Between a pool robot's track pulley and its middle brush sits one idler with two sets of teeth. It turns on a fixed plastic post in open, sandy water at about 50 rpm. Yearly need: 60,000.

Origin on the post's axis at the chassis's side face, x outward; sizes in mm.

- Post: 14.2 at the root, 0.5° taper per side, reaching x = 30.5.
- Pulley: 70.5 above; module 3, 19 teeth, from x = 4.5 to 27.5, where its 68 mm flange begins.
- Brush pinion: 39.75 below; module 1.5, 13 teeth, profile shift +0.3, from x = 2.7 to 15.8. Its end, 14 across at x = 16.7, needs a face to run against.
- Side wall: outer face x = 2.5. Its lower edge runs 7.5 above the post's axis, with a notch of 12 mm radius round the post. Outer stop at x = 31.
- Worst case: brush jammed, 6 N·m at the pulley.

The centre distances fix the teeth: 2 × 70.5 / 3 − 19 = 28 and 2 × 39.75 / 1.5 − 13 = 40. The fine stage gets a shift of −0.3 to match the pinion.

With the brush jammed, the pulley's teeth push with 6 / 0.0285 = 210 N, and the fine teeth with 295 N. The fine stage is therefore 13 mm wide or a little more, while 9.5 mm is enough for the coarse one: it carries 210 / 9.5 = 22 N per millimetre, which is light for module 3. It ends at x = 26.5, one millimetre from the pulley's flange. Half a millimetre would be too near: the hub ends at x = 30.5 and can drift out by that much to its stop, where the teeth would rub on the flange. As it is, half a millimetre stays free even there.

I mould the gear in acetal, which runs on plastic in water and hardly swells. Both stages are cored to thin rims, joined by a 2.5 mm web and eight ribs, so that they cool evenly and stay round. The back of the large stage, at x = 17, is the pinion's running face.

The 20 mm hub is 30 mm long and passes the side wall in its notch. Its bore has the post's taper, so the play is 0.36 mm over the whole length.

The model, in CadQuery:

```python
"""Compound gear. Turns the middle brush at about twice the main brushes' speed. Its web is the pinion's thrust face.

The brief's x is z here, and the chassis's side face lies at z = 159."""

from math import acos, copysign, cos, degrees, pi, radians, sin, tan
import cadquery as cq

DRAFT = 1
CHASSIS_X = 159
TRACK_X = (164, 186)
ARM_X = 189.5
MODULE = 3
GEAR_TEETH = 28
FINE_MODULE = 1.5
STAGE_TEETH = 40
SHIFT = 0.3
STAGE_X = (162.5, 175.5)  # wide enough for the motor's stall torque on a jammed middle brush
GEAR_POST_D = 14


def taper(height, draft=DRAFT):
    return abs(height) * tan(radians(draft))


def post(d, z0, z1, draft=DRAFT):
    """A round boss or core pin, d across at z0."""
    height = abs(z1 - z0)
    return cq.Solid.makeCone(d / 2, d / 2 - taper(height, draft), height, cq.Vector(0, 0, z0), cq.Vector(0, 0, copysign(1, z1 - z0)))


def polar(r, angle):
    return r * cos(radians(angle)), r * sin(radians(angle))


def teeth(module, count, tip, root, z0, z1, shift=0.0, backlash=0.3, draft=0.5):
    """Involute teeth, one of them on +x, full size at z0."""
    pitch, pressure = module * count / 2, radians(20)
    base = pitch * cos(pressure)

    def involute(angle):
        return tan(angle) - angle

    def half(r):
        thickness = pi * module / 2 + 2 * shift * module * tan(pressure) - backlash
        return thickness / (2 * pitch) + involute(pressure) - involute(acos(min(base / r, 1)))

    def section(z, less):
        edges, radii = [], (root, (max(root, base) + tip) / 2, tip)

        def spot(k, side, r):
            angle = 2 * pi * k / count + side * (half(r) - less / r)
            return cq.Vector(*polar(r - less, degrees(angle)), z)

        for k in range(count):
            edges += [
                cq.Edge.makeThreePointArc(*(spot(k, -1, r) for r in radii)),
                cq.Edge.makeLine(spot(k, -1, tip), spot(k, 1, tip)),
                cq.Edge.makeThreePointArc(*(spot(k, 1, r) for r in radii[::-1])),
                cq.Edge.makeLine(spot(k, 1, root), spot(k + 1, -1, root)),
            ]
        return cq.Wire.assembleEdges(edges)

    return cq.Solid.makeLoft([section(z0, 0), section(z1, taper(z1 - z0, draft))], True)


(x0, x1), outer = STAGE_X, TRACK_X[1] - 0.5  # clears the pulley's flange even when the hub has drifted out to its stop
pitch, fine = MODULE * GEAR_TEETH / 2, FINE_MODULE * STAGE_TEETH / 2

gear = (
    cq.Workplane(obj=teeth(MODULE, GEAR_TEETH, pitch + MODULE, pitch - 2.5, x1 + 0.5, outer, backlash=0.2))
    .cut(post(2 * pitch - 8.4, outer, x1 + 3))
    .union(teeth(FINE_MODULE, STAGE_TEETH, fine + FINE_MODULE * (1 - SHIFT), fine - FINE_MODULE * (1.25 + SHIFT), x1 + 0.5, x0, -SHIFT, 0.05))
    .cut(post(2 * fine - 9, x0, x1 + 0.5))
    .union(post(20, x1 + 1, ARM_X))
    .union(post(20, x1 + 1, CHASSIS_X + 0.4))
)

rib_u0, rib_u1 = 9, pitch - 3.6
rib_height = outer - 1 - (x1 + 2)
rib_length, slope = rib_u1 - rib_u0, 2 * taper(rib_height)
rib = (
    cq.Workplane("XY", origin=((rib_u0 + rib_u1) / 2, 0, x1 + 2))
    .rect(rib_length, 2)
    .workplane(offset=rib_height)
    .rect(rib_length - slope, 2 - slope)
    .loft(ruled=True)
)
for k in range(8):
    gear = gear.union(rib.rotate((0, 0, 0), (0, 0, 1), 360 * k / 8))

result = gear.cut(post(GEAR_POST_D + 0.55, CHASSIS_X, ARM_X + 1, draft=0.5))
```
